- Guides and seals a hand-pushed rod through the glass window of a vacuum airlock.
- Datum: the window's outer face, on the rod's axis.
- Window: 10 mm thick with a 12 mm hole; the bush is bonded in.
- Rod: 5.97 mm ground stainless, sliding 236 mm and turning.
- Stops on the rod: a 10 mm collar that comes to rest 16 mm inside the datum, and a knob that comes to rest 9 mm outside it.
- Drawn out, the rod must stay there against air pressure of 3 N. A round groove in it, 0.5 mm deep, then lies 13 mm inside.
- Pushed in, it carries 3.1 N about 300 mm beyond the bush: a specimen of 0.3 kg with its holder.
- No oil on the vacuum side; 60 a year.

A long rod in a short guide makes a large couple: 3.1 × 300 / 25 = 37 N at the outer end of a 25 mm bush. Phosphor bronze runs on stainless without oil and bears that easily, so the bush is turned from it in one piece.

The barrel is 11.95 mm across and 16 mm long. It fills the window's hole with room for a film of adhesive, and stands 6 mm out on the inside. The head, 20 mm across and 9 mm long, bears on the glass and meets the knob.

The 6 mm bore leaves 0.03 mm of play. A groove in the head, 8.4 mm across and 2 mm wide, squeezes a 1.5 mm O-ring by 19%. It sits outside the window, but the rod carries whatever is on the ring up to 236 mm into the vacuum. Grease is thickened oil, so the ring gets neither: it is of FKM with a PTFE coating, slides dry, and is changed when the rod begins to drag.

An M4 hole through the barrel wall, 13 mm inside, takes a sprung ball that drops into the rod's groove.

CAD program (build123d, mm):

```python
"""Rod bush. Its ball catch holds the rod back against the air pressure."""

from math import dist
from build123d import *

UP = (0, 0, 1)
RIGHT = (1, 0, 0)
BACK = (0, 1, 0)
ORIGIN = (0, 0, 0)
HOME = Location()
ADD, CUT = Mode.ADD, Mode.SUBTRACT
LEAD_IN = 0.5
SHAFT_D = 6


def facing(way, point=ORIGIN):
    """A place whose z axis points that way; its x axis is level."""
    across = Vector(UP).cross(Vector(way))
    return Plane(point, across if across.length > 1e-6 else RIGHT, way).location


def about(half, middle=0):
    return (middle - half, middle + half)


BEAM_X, BEAM_Y = -18, 280  # beam of the microscope that the airlock serves; it cancels out of this part
SPECIMEN_Z = 950


def on_beam(z):
    return Pos(BEAM_X, BEAM_Y, z)


SPECIMEN = on_beam(SPECIMEN_Z)
LOCK_X = (196, 328)
ROD_Z = -12
WINDOW_T = 10
ROD_BUSH = SPECIMEN * facing(RIGHT, (LOCK_X[1], 0, ROD_Z))
BUSH_END = -WINDOW_T - 6
ROD_CATCH = ROD_BUSH * facing(BACK, (0, 8.1, BUSH_END + 3))
STANDING = (Align.CENTER, Align.CENTER, Align.MIN)


def outline(points):
    """A closed sketch through (u, v) or (u, v, corner radius)."""
    corners = [p[:2] for p in points]
    area = sum(a[0] * b[1] - a[1] * b[0] for a, b in zip(corners, corners[1:] + corners[:1]))
    with BuildSketch() as sketch:
        Polygon(*(corners if area > 0 else corners[::-1]), align=None)
        for radius in sorted({p[2] for p in points if len(p) > 2 and p[2]}):
            fillet([v for v in sketch.vertices() if any(p[2:] == (radius,) and dist(p[:2], (v.X, v.Y)) < 1e-4 for p in points)], radius)
    return sketch.sketch


def boss(d, span, *places, mode=ADD):
    """A cylinder at each place, over span along its z."""
    with Locations(*[place * Pos(0, 0, min(span)) for place in places or [HOME]]):
        Cylinder(d / 2, abs(span[1] - span[0]), align=STANDING, mode=mode)


def bore(d, span, *places):
    boss(d, span, *places, mode=CUT)


def revolved(points, mode=ADD, seat=HOME):
    """A closed profile of (radius, z) or (radius, z, corner radius), turned about z."""
    revolve(seat * Plane.XZ.location * outline(points), Axis.Z.located(seat), mode=mode)


def turned(start, *steps, lead=(0, 0), mode=ADD, seat=HOME):
    """A stepped round from z = start: each step is (diameter, to z), or (diameter, end diameter, to z) for a cone; lead chamfers its two ends."""
    points, z = [(0, start)], start
    for step in steps:
        points += [p for p in ((step[0] / 2, z), (step[-2] / 2, step[-1])) if p != points[-1]]
        z = step[-1]
    flare = 1 if mode == CUT else -1
    if lead[0]:
        points[1:2] = [(points[1][0] + flare * lead[0], start), (points[1][0], start + lead[0])]
    if lead[1]:
        points[-1:] = [(points[-1][0], z - lead[1]), (points[-1][0] + flare * lead[1], z)]
    revolved(points + [(0, z)], mode, seat)


def local(seat, places):
    return [seat.inverse() * place for place in places]


def shaft_groove(d, seat):
    """The groove in a bore for a shaft's O-ring of 1.5 cord."""
    bore(d + 2.4, about(1), seat)


with BuildPart() as part:
    turned(BUSH_END, (11.95, 0), (20, 9), lead=(LEAD_IN, LEAD_IN))
    bore(SHAFT_D, (BUSH_END, 9))
    shaft_groove(SHAFT_D, Pos(0, 0, 4))
    bore(4, (-7, 0), *local(ROD_BUSH, [ROD_CATCH]))

result = part.part
```
